On a robot arm's bending joint, this side member carries the whole drive torque from the gear's output to the next link. Heights are outward from the output bearing's inner ring; distances are from the joint axis.

- Inner ring: 70 mm bore, to be clamped by a face of up to 75 mm diameter.
- Output flange inside it, 0.2 mm lower: a 46 mm centring bore 2.8 mm deep, six M5 threads on a 58 mm circle, and a 4 mm dowel on that circle, 30° from a screw, standing out 6 mm.
- Shaft seal: runs on 75 mm, at heights 2 to 6.
- Fixed housing ends at height 6.
- Link plate: its side face is at height 7, between 83 and 94 mm from the axis. Two M4 threads at ±13.5 and two 4 mm dowels, standing out 6 mm, at ±23.5, all 88.5 mm out.
- Torque: 75 Nm rated, 120 Nm peak, either way.
- Wiped clean indoors.
- 30 a year.

All the torque enters at six screws and a dowel, and leaves at the link plate. If the two dowels there took the 120 Nm alone, each would carry 120 / 0.047 = 2.6 kN, or 106 MPa where 6 mm of pin bears in its hole. I mill the part from aluminium 7075-T6 with a 7 mm plate.

A 75 mm hub rises 7 mm from the plate. It passes through the seal and clamps the bearing's inner ring. A 45.96 mm pilot, 2.5 mm long, centres it in the flange without touching bottom. Hub, pilot and dowel holes are cut in one set-up so that they agree. The second set-up sinks the screw heads.

The hub is 14 mm thick and needs that only round its screws. A 40 mm pocket and five 10 mm blind holes lighten it. The sixth place belongs to the dowel. A 3 mm floor stays under the pocket and these holes, so they do not open on the outer face and gather dirt.

CAD program (build123d, mm):

```python
"""Far cheek. The bearing's inner ring, height 0, ends at z = -37, and outward is -z; the link plate lies toward +y."""

import math
from build123d import *

LEAD_IN = 0.4
PLAY = 0.04  # between shaft and bore, at pilots and glued seats
CLEAR = {2: 2.4, 2.5: 2.9, 3: 3.4, 4: 4.5, 5: 5.5, 6: 6.6, 8: 9, 10: 11, 12: 13}
COUNTERBORE = {3: (6, 3.3), 4: (8, 4.3), 5: (9.5, 5.3), 8: (18, 6)}
DOWEL, PRESS = 4, 0.02  # the pins sit fast in the neighbours; the holes here are reamed so much over their size
DOWEL_SLIP = DOWEL + PRESS
CROSS_INNER = 75
FLANGE_PCD = 58
FLANGE_PILOT = 46
RING_W = 6
DRUM_HALF = 43
DRIVE_Z = RING_W - DRUM_HALF
CHEEK_D, CHEEK_Z, CHEEK_T, YOKE_W, YOKE_END, CROSS_T = 96, 44, 7, 68, 94, 11
YOKE_SCREW, YOKE_DOWEL = 13.5, 23.5
YOKE_ROW = YOKE_END - CROSS_T / 2


def corners(points):
    """The corners (r, z) of a turned section; a third number chamfers that corner."""
    out = []
    for before, (r, z, *edge), after in zip(points[-1:] + points[:-1], points, points[1:] + points[:1]):
        for other in (before, after) if edge else ():
            share = edge[0] / math.dist((r, z), other[:2])
            out.append((r + (other[0] - r) * share, z + (other[1] - z) * share))
        out += [] if edge else [(r, z)]
    return out


def outline(points, plane=Plane.XY):
    """A closed polygon on that plane, facing along its normal."""
    turning = sum(a[0] * b[1] - b[0] * a[1] for a, b in zip(points, points[1:] + points[:1]))
    return Face(Wire.make_polygon([plane.from_local_coords(p) for p in points[::1 if turning > 0 else -1]]))


def section(points):
    return outline(corners(points), Plane.XZ)


def ring(inner, outer, z0, z1, edge=0):
    """The section of a plain ring, by its diameters."""
    e = (edge,) if edge else ()
    return [(inner / 2, z0, *(e if inner else ())), (outer / 2, z0, *e), (outer / 2, z1, *e), (inner / 2, z1, *(e if inner else ()))]


def polar(r, angle):
    return r * math.cos(math.radians(angle)), r * math.sin(math.radians(angle))


def circle(pcd, count, start=0):
    return [polar(pcd / 2, start + 360 * k / count) for k in range(count)]


def top(z):
    return Plane.XY.offset(z)


def under(z):
    """A face at z that looks down; its y is the piece's -y."""
    return Plane((0, 0, z), x_dir=(1, 0, 0), z_dir=(0, 0, -1))


def mirrored(spots):
    return [(x, -y) for x, y in spots]


def at(plane, spots):
    return [plane.location * Pos(*spot) for spot in spots]


def counterbored(d, depth=None):
    CounterBoreHole(CLEAR[d] / 2, COUNTERBORE[d][0] / 2, COUNTERBORE[d][1], depth)


C = LEAD_IN
OUTPUT_DOWEL = polar(FLANGE_PCD / 2, 30)
YOKE_SCREWS = [(x, YOKE_ROW) for x in (-YOKE_SCREW, YOKE_SCREW)]
YOKE_DOWELS = [(x, YOKE_ROW) for x in (-YOKE_DOWEL, YOKE_DOWEL)]


def cheek_outline():
    with BuildSketch(mode=Mode.PRIVATE) as s:
        Circle(CHEEK_D / 2)
        Rectangle(YOKE_W, YOKE_END, align=(Align.CENTER, Align.MIN))
        fillet(s.vertices().filter_by(lambda v: 1 < v.Y < YOKE_END - 1), 6)
    return s.sketch


FAR_HUB = [(0, -CHEEK_Z), (CROSS_INNER / 2, -CHEEK_Z), (CROSS_INNER / 2, DRIVE_Z, C), ((FLANGE_PILOT - PLAY) / 2, DRIVE_Z), ((FLANGE_PILOT - PLAY) / 2, DRIVE_Z + 2.5, C), (0, DRIVE_Z + 2.5)]
FAR_POCKET, FAR_FLOOR, LIGHTENING_D = 40, 3, 10
LIGHTENING = circle(FLANGE_PCD + 2, 6, 30)[1:]  # between the screws, but for the dowel's place

with BuildPart() as p:
    extrude(Pos(0, 0, -CHEEK_Z - CHEEK_T) * cheek_outline(), CHEEK_T)
    revolve(section(FAR_HUB), Axis.Z)
    revolve(section(ring(0, FAR_POCKET, FAR_FLOOR - CHEEK_Z - CHEEK_T, 0)), Axis.Z, mode=Mode.SUBTRACT)
    with Locations(*at(top(DRIVE_Z), LIGHTENING)):
        Hole(LIGHTENING_D / 2, DRIVE_Z + CHEEK_Z + CHEEK_T - FAR_FLOOR)
    with Locations(under(-CHEEK_Z - CHEEK_T)):
        with PolarLocations(FLANGE_PCD / 2, 6):
            counterbored(5)
        with Locations(*mirrored(YOKE_SCREWS)):
            counterbored(4)
        with Locations(*mirrored([*YOKE_DOWELS, OUTPUT_DOWEL])):
            Hole(DOWEL_SLIP / 2)

result = p.part
```
